The cast base of a robot arm has an opening in its front, through which fitters reach the shoulder motor. A removable cover must keep paper dust out and take the knocks of a busy bench. Heights count from the base's underside, widths from its middle. Foot flanges, flush with the front, reach 84 mm to each side up to height 8.5. Above them the front face is 62 mm to each side up to height 28, widens to 70 by height 48, and ends at 126. The opening runs from about height 14 to 97, 48 mm to each side at the foot and 56 above. M4 threads wait at ±63 on heights 116 and 58, and at ±55 and 0 on height 7. The arm sweeps over the base at height 127. The cover is in plain view and should match the painted casting; 500 a year.

A flat sheet would close the opening for less. I cast the cover in A356 instead, so that it has a shaped face and takes the same paint as the base, and mill its back flat to seat against the dust.

The outline follows the base's face 0.5 mm inside its edge, so casting errors do not leave an overhang, and the top stays clear of the arm. The rim is 4 mm thick, where the screws clamp.

The middle rises another 8 mm with sloping sides. It is hollowed from behind to leave about 4.5 mm in front and 3.4 mm at the shoulders, close to the rim's thickness, so the cover stays light. Below height 14 it stays solid, 12 mm thick and 14 as cast, to seat under the opening and hold the lowest screw. This foot cools last and would shrink into holes, so the founder must set the feeder on its lower edge. The edges have 1.5° of draft.

Seven 4.5 mm holes match the base. The lowest middle screw falls under the raised part, so a 9.6 mm spotface takes its head down to the level of the rim.

The model, in CadQuery:

```python
"""Front cover, lying on its back: y is the height over the base's underside, and z points out from the base's front face."""

import cadquery as cq

CLEAR = {3: 3.4, 4: 4.5, 5: 5.5, 8: 9}
STOCK, DRAFT, CAST_FILLET = 2, 1.5, 3
BASE_TOP = 126
BASE_HALF, BASE_WAIST, WAIST_Z, BASE_EDGE = 70, 62, (28, 48), 6
LID_SCREWS = [(s * x, z) for x, z in ((63, 116), (63, 58), (55, 7)) for s in (-1, 1)] + [(0, 7)]
LID_INSET, FRONT_T = 0.5, 4
BULGE_HALF, BULGE_SLOPE, BULGE_RISE, BULGE_FOOT, BULGE_SINK = 44, 12, 8, 13, 9.6


def base_section(inset, low, high, corner):
    """The waisted outline of the base as seen from the front."""
    half = [(BASE_WAIST - inset, low), (BASE_WAIST - inset, WAIST_Z[0]), (BASE_HALF - inset, WAIST_Z[1]), (BASE_HALF - inset, high)]
    outline = [*half, *[(-x, z) for x, z in half[::-1]], half[0]]
    return (
        cq.Sketch()
        .polygon(outline)
        .vertices(">Y")
        .fillet(corner)
        .reset()
        .vertices("<Y")
        .fillet(corner / 2)
        .reset()
    )


def lid_outline():
    return base_section(LID_INSET, LID_INSET, BASE_TOP - LID_INSET, BASE_EDGE - LID_INSET)


def front_cover_outside():
    half = [(BASE_HALF, 0), (BASE_HALF, FRONT_T), (BULGE_HALF, FRONT_T), (BULGE_HALF - BULGE_SLOPE, FRONT_T + BULGE_RISE)]
    profile = (
        cq.Workplane("XZ")
        .polyline([*half, *[(-x, z) for x, z in half[::-1]]])
        .close()
        .extrude(-BASE_TOP)
    )
    return (
        cq.Workplane("XY", origin=(0, 0, -STOCK))
        .placeSketch(lid_outline())
        .extrude(STOCK + FRONT_T + BULGE_RISE + 1, taper=DRAFT)
        .intersect(profile)
    )


def front_cover_room():
    """The hollow behind the bulge."""
    outline = (
        cq.Sketch()
        .rect(2 * (BULGE_HALF - BULGE_SLOPE / 2), BASE_TOP - 4 - BULGE_FOOT)
        .vertices()
        .fillet(12)
        .reset()
    )
    return (
        cq.Workplane("XY", origin=(0, (BULGE_FOOT + BASE_TOP - 4) / 2, -STOCK))
        .placeSketch(outline)
        .extrude(STOCK + BULGE_RISE - 0.5, taper=25)
        .faces(">Z")
        .edges()
        .fillet(CAST_FILLET)
    )


screw_holes = cq.Workplane("XY").pushPoints(LID_SCREWS).circle(CLEAR[4] / 2).extrude(FRONT_T)
bulge_sink = (
    cq.Workplane("XY", origin=(0, 0, FRONT_T))
    .pushPoints(LID_SCREWS[-1:])
    .circle(BULGE_SINK / 2)
    .extrude(BULGE_RISE)
)

result = front_cover_outside().cut(front_cover_room()).cut(screw_holes).cut(bulge_sink)
```
